On the bridge of a palletizer, this piece carries one guide rail and the gear rack that drives the slide hanging below. It is fixed under a girder of 60 mm wide tube with a 4 mm wall, centred over the rail. The datum is the middle of the rail. The rail is 20 mm wide and 1,380 mm long, faces down, and has M5 screws every 60 mm. The rack, 20 x 20 x 1,005 mm, lies tooth side up beside the girder, 57 mm from the rail's line, and has six M6 threads in its back, 180 mm apart from -600 to +300 mm. Both are bedded on 2 mm of resin. The rail carries 0.9 kN; the pinion pushes the rack with up to 2.5 kN along and 0.9 kN down. Forty are needed a year.

Rail and rack must stay parallel, so one bar carries both: the rail on its underside, the rack on the part that stands out beside the girder. I saw it from 90 x 10 mm S235 flat, 1,440 mm long, which leaves 30 mm beyond each end of the rail. Resin levels both parts, so the bar needs no milling.

It reaches 70 mm from the rail's line on the rack's side, 3 mm past the rack, and 20 mm on the other, where a 10 mm strip of girder is left for the weld. The rack stands 27 mm out from the girder's wall. If only 60 mm of bar shares the pinion's 0.9 kN, it bends at about 24 MPa.

The bar is drilled after welding. The 23 rail threads then run through bar and girder wall as one, 14 mm deep. Six 6.6 mm holes let screws reach the rack from below.

CAD program (FreeCAD, mm):

```python
"""Rack seat."""

import FreeCAD as App
import Part
from FreeCAD import Vector

CLEAR = {4: 4.5, 5: 5.5, 6: 6.6, 8: 9, 10: 11, 12: 13.5, 14: 15.5, 16: 17.5}  # ISO 273, medium
GUIDE_20_SCREW = 5
GUIDE_PITCH = 60
SEAT_W = 40
SEAT_T = 10
GIRDER_X = 230
Y_SEAT_HALF = 720
RACK_SEAT_W = 90
Y_RAIL_LONG = 1380
RACK_X = 173
Y_DRIVE_Y = -150
RACK_FIX_D = 6
RACK_FIX = [Vector(RACK_X - GIRDER_X, Y_DRIVE_Y + k * 180 - 450, 0) for k in range(6)]


def rail_holes(length):
    return [Vector(0, (k + 0.5) * GUIDE_PITCH - length / 2, 0) for k in range(length // GUIDE_PITCH)]


def pegs(points, d, length):
    """Cylinders that start at the points and run up."""
    return [Part.makeCylinder(d / 2, length, p) for p in points]


width = RACK_SEAT_W

seat = Part.makeBox(width, 2 * Y_SEAT_HALF, SEAT_T, Vector(SEAT_W / 2 - width, -Y_SEAT_HALF, 0))
holes = pegs(rail_holes(Y_RAIL_LONG), GUIDE_20_SCREW, SEAT_T)
holes += pegs(RACK_FIX, CLEAR[RACK_FIX_D], SEAT_T)

result = seat.cut(holes)
Part.show(result)
```
